- Drives a machine axis along a hardened rack, module 2, 20° pressure angle, 24 mm wide.
- Datum: the gearbox's output face, measured downward. The shaft is 16 mm with a 5 mm key from 11 to 33 mm. Its shoulder is at 8 mm, and it ends at 36 mm, with an M5 thread 15 mm deep in its end.
- The rack lies from 14 to 38 mm.
- The gearbox's mount reaches down to 12 mm, with a 36 mm hole round the shaft.
- The gearbox gives 36 N m at peak and up to 300 rpm. The axis needs 1,800 N at peak and 500 mm/s.
- Springs hold the teeth in mesh; frequent reversals, dust.
- Make 60 a year.

Torque and thrust set the size: 36 N m / 1,800 N = 20 mm pitch radius, which is 20 teeth at module 2. At 500 mm/s it turns at 239 rpm, inside the gearbox's limit.

The teeth are 22 mm wide, from 15 to 37 mm, so they stay 1 mm inside both edges of the rack and 3 mm below the mount. A 32 mm hub reaches up to the shaft's shoulder with 2 mm to spare all round in the mount's hole. Overall length is 29 mm, 1 mm past the shaft's end, so that a washer can clamp it.

Tooth bending at peak is 1,800 / (22 x 2 x 0.32) = 128 MPa. C45 carries that, and its teeth can be induction-hardened to run on a hard rack.

The blank is turned and reamed, the keyway broached, and the teeth hobbed and then induction-hardened. Between the keyway's corners and the tooth roots 6.9 mm of metal remains.

CAD program (build123d, mm):

```python
"""Pinion. z = 0 is its toothed end, 37 mm below the gearbox's output face; z points up to the gearbox."""

import math
from build123d import *

MODULE = 2
PINION_TEETH = 20
PRESSURE_ANGLE = 20
BACKLASH = 0.04
PITCH = math.pi * MODULE
PINION_R = MODULE * PINION_TEETH / 2
PINION_FACE = 22
PINION_LENGTH = 29
PINION_HUB = 32
OUTPUT_D = 16
KEY = 5
KEYWAY_TO = 10.3
Z = Vector(0, 0, 1)
CUT = Mode.SUBTRACT
DOWNWARD = (Align.CENTER, Align.CENTER, Align.MAX)


def pair(size):
    return -size / 2, size / 2


def facing(way, points, along=None):
    """Places whose z axis is way."""
    return [Location(Plane(p, x_dir=along, z_dir=way)) for p in points]


def slab(xs, ys, zs, mode=Mode.ADD):
    with Locations(tuple(sum(span) / 2 for span in (xs, ys, zs))):
        Box(*(abs(b - a) for a, b in (xs, ys, zs)), mode=mode)


def hole(way, points, d, depth):
    """Holes into the face that looks along way."""
    with Locations(*facing(way, points)):
        Cylinder(d / 2, depth, align=DOWNWARD, mode=CUT)


def outline(plane, points):
    """A sketch through points (u, v) or (u, v, corner radius)."""
    with BuildSketch(plane) as sketch:
        Polygon(*[p[:2] for p in points], align=None)
        for u, v, radius in (p for p in points if len(p) == 3 and p[2]):
            fillet(sketch.vertices().sort_by_distance((u, v))[0], radius)
    return sketch.sketch


def lathe(points):
    """A half section (radius, z), to be revolved about Z."""
    return outline(Plane.XZ, points)


def tooth_gap():
    """The gap between two involute teeth, centred half a pitch from +x."""
    base, root, tip = PINION_R * math.cos(math.radians(PRESSURE_ANGLE)), PINION_R - 1.25 * MODULE, PINION_R + MODULE + 0.2
    involute = lambda r: math.tan(math.acos(base / r)) - math.acos(base / r)
    half = lambda r: (PITCH / 2 + BACKLASH) / 2 / PINION_R - involute(PINION_R) + involute(r)
    point = lambda r, angle: (r * math.cos(angle), r * math.sin(angle))
    flank = [point(r, half(r)) for r in (base + (tip - base) * (k / 6) ** 2 for k in range(7))]
    foot = [flank[0], point(root + 0.5, half(base)), point(root, half(base) - 0.025)]
    with BuildSketch() as gap:
        with BuildLine():
            Spline(*flank)
            Polyline(*foot, (root, 0))
            Line(flank[-1], (tip, 0))
            mirror(about=Plane.XZ)
        make_face()
    return gap.sketch.rotate(Axis.Z, 180 / PINION_TEETH)


def pinion_section():
    tip, hub = PINION_R + MODULE, PINION_HUB / 2
    return [(0, 0), (tip - 0.8, 0), (tip, 0.8), (tip, PINION_FACE - 0.8), (tip - 0.8, PINION_FACE), (hub, PINION_FACE), (hub, PINION_LENGTH - 0.5),
            (hub - 0.5, PINION_LENGTH), (0, PINION_LENGTH)]


gap = tooth_gap()
with BuildPart() as pinion:
    revolve(lathe(pinion_section()), Axis.Z)
    hole(-Z, [(0, 0, 0)], OUTPUT_D, PINION_LENGTH)
    slab((0, KEYWAY_TO), pair(KEY), (0, PINION_LENGTH), CUT)  # DIN 6885 keyway
    with BuildSketch():
        with PolarLocations(0, PINION_TEETH):
            add(gap)
    extrude(amount=PINION_FACE, mode=CUT)

result = pinion.part
```
